- Closes the back of a robot's base and carries its connectors.
- Datum: waist axis (x = 0, rear positive), floor (z = 0).
- Base: rear face at x = 100, 142 mm wide, top at z = 189. M4 threads at y/z ±63/90, ±44/179 and ±44/16.
- Two connector housings at y = ±24, z = 72. Openings are 35 × 65 mm at y = -24 and 35 × 52 mm at y = 24; their M4 screws stand 32 × 83 and 32 × 70 mm apart. They stand 29 mm proud.
- Two M10 air fittings at y = 57, z = 66 and 45.
- Everything, housings included, stays within x = 230.
- The upper arm swings down to a line from z = 205 at x = 100 to z = 129 at x = 230. The line turns with the waist.
- Plugs are pushed and pulled by hand. IP40. 150 a year.

Plugging loads the back wall, and the arm limits the top. I set the panel at x = 174, so the housings end at 203, inside the 230. The panel is 6 mm thick where the connectors sit; the other walls are 3 mm, and those round the screws' grooves 2.5 mm.

A square top corner at z = 186 would stand 24 mm above the arm's line. The cover therefore slopes from about z = 125 at the panel up to about z = 180 near x = 115, and clears the arm by some 14 mm when that lies straight back. With the waist turned about 30° the arm passes over a top corner, 132 mm from the axis. There the line is at z = 186 and the corner at z = 180, which leaves about 5 mm square to the line.

The six screws hold 4 mm pads against the base. A groove 9 mm wide leads to each pad from behind and runs out at the nearest edge, so a straight driver reaches it and no blind well collects dirt.

It is 140 mm wide, 1 mm inside the base on each side. The grooves are open to the back, so a mould could draw the shell without slides once its walls had draft, but 150 covers a year would have to carry the mould's cost. Sintered in nylon it needs no tool at all.

The part in build123d (millimetres):

```python
"""Rear cover."""

import math
from collections import namedtuple
from build123d import *

CLEAR = {2: 2.4, 2.5: 2.9, 3: 3.4, 4: 4.5, 5: 5.5, 6: 6.6, 8: 9}
FOOT = 200
REAR_X = 100
REAR_COVER_SCREWS = [(side * y, z) for y, z in ((63, 90), (44, 179), (44, 16)) for side in (1, -1)]
PANEL_X, REAR_COVER_HALF = 174, 70
REAR_COVER = [(96, 15.5, 6), (161, 13.5, 4), (167, 19, -2), (PANEL_X - 4, 25, 4), (PANEL_X - 8, 122, 8), (110, 173, 8), (96, 180, 6)]
REAR_SOCKETS, AIR_INLETS, PANEL_THICK = [(-24, 72), (24, 72)], [(57, 66), (57, 45)], 6
Socket = namedtuple("Socket", "wide high way holes")
SOCKET_10B, SOCKET_6B = Socket(43, 93, (35, 65), (16, 41.5)), Socket(43, 80, (35, 52), (16, 35))
SOCKETS = (SOCKET_10B, SOCKET_6B)
ADD = Mode.ADD
CUT = Mode.SUBTRACT
PLANES, WAYS = {"x": Plane.YZ, "y": Plane.XZ, "z": Plane.XY}, {"x": Vector(1, 0, 0), "y": Vector(0, 1, 0), "z": Vector(0, 0, 1)}


def grid(u, v, about=(0, 0)):
    return [(about[0] + a * u, about[1] + b * v) for a, b in ((1, 1), (-1, 1), (-1, -1), (1, -1))]


def outline(circles, inset=0):
    """The face inside a band that runs anticlockwise round circles (u, v, radius); a negative radius is hollow."""
    rounds = [(Vector(u, v), r - inset) for u, v, r in circles]
    normals = []
    for (a, ra), (b, rb) in zip(rounds, rounds[1:] + rounds[:1]):
        normals.append(math.atan2((b - a).Y, (b - a).X) - math.acos((ra - rb) / (b - a).length))
    on = lambda k, angle: rounds[k][0] + Vector(math.cos(angle), math.sin(angle)) * rounds[k][1]
    edges = []
    for k, (_, r) in enumerate(rounds):
        come, go = normals[k - 1], normals[k]
        if r:
            sweep = (go - come) % math.tau if r > 0 else -((come - go) % math.tau)
            edges.append(Edge.make_three_point_arc(on(k, come), on(k, come + sweep / 2), on(k, go)))
        edges.append(Edge.make_line(on(k, go), on((k + 1) % len(rounds), go)))
    return Face(Wire(edges))


def oblong(u0, u1, v0, v1, r=0):
    return [(u1 - r, v1 - r, r), (u0 + r, v1 - r, r), (u0 + r, v0 + r, r), (u1 - r, v0 + r, r)]


def rectangle(u0, u1, v0, v1, r=0):
    return outline(oblong(u0, u1, v0, v1, r))


def disc(d, at=(0, 0)):
    return Face(Wire.make_circle(d / 2, Plane((*at, 0))))


def slot(a, b, wide):
    return outline([(*a, wide / 2), (*b, wide / 2)])


def level(axis, at):
    """The sketch plane across an axis. Its coordinates are (y, z) across x, (x, z) across y and (x, y) across z."""
    return PLANES[axis].offset(-at if axis == "y" else at)


def slab(axis, faces, a, b, mode=ADD, taper=0):
    """Extrudes sketches along an axis from a to b."""
    way = WAYS[axis] * math.copysign(1, b - a)
    laid = [level(axis, a) * face for face in (faces if isinstance(faces, list) else [faces])]
    return extrude([face if face.normal_at().dot(way) > 0 else -face for face in laid], abs(b - a), way, taper=taper, mode=mode)


def rod(axis, d, a, b, at=((0, 0),), mode=ADD):
    slab(axis, [disc(d, place) for place in at], a, b, mode)


def holes(axis, d, a, b, at=((0, 0),)):
    rod(axis, d, a, b, at, CUT)


def block(x0, x1, y0, y1, z0, z1, mode=ADD):
    slab("z", rectangle(min(x0, x1), max(x0, x1), min(y0, y1), max(y0, y1)), z0, z1, mode)


back = PANEL_X
grooves = [slot((y, z), (y + 30 * math.copysign(1, y), z) if abs(y) > 60 else (y, z + math.copysign(30, z - 90)), 9) for y, z in REAR_COVER_SCREWS]
with BuildPart() as room:
    slab("y", outline(REAR_COVER, 3), 3 - REAR_COVER_HALF, REAR_COVER_HALF - 3)
    slab("x", [slot((y, z), (y + 30 * math.copysign(1, y), z) if abs(y) > 60 else (y, z + math.copysign(30, z - 90)), 14) for y, z in REAR_COVER_SCREWS], REAR_X - 20, back, CUT)
    block(back - PANEL_THICK, back, -REAR_COVER_HALF, REAR_COVER_HALF, 10, 122, CUT)  # the connector panel is thicker
with BuildPart() as cover:
    slab("y", outline(REAR_COVER), -REAR_COVER_HALF, REAR_COVER_HALF)
    fillet(cover.edges().group_by(Axis.Y)[0] + cover.edges().group_by(Axis.Y)[-1], 3)
    block(0, REAR_X, -FOOT, FOOT, 0, FOOT, CUT)
    add(room.part, mode=CUT)
    slab("x", grooves, REAR_X + 4, back, CUT)
    holes("x", CLEAR[4], REAR_X, REAR_X + 4, REAR_COVER_SCREWS)
    for (_, _, (across, along), screws), (y, z) in zip(SOCKETS, REAR_SOCKETS):
        slab("x", rectangle(y - across / 2, y + across / 2, z - along / 2, z + along / 2, 2), back - PANEL_THICK, back, CUT)
        holes("x", CLEAR[4], back - PANEL_THICK, back, grid(*screws, (y, z)))
    holes("x", 10.3, back - PANEL_THICK, back, AIR_INLETS)

result = cover.part
```
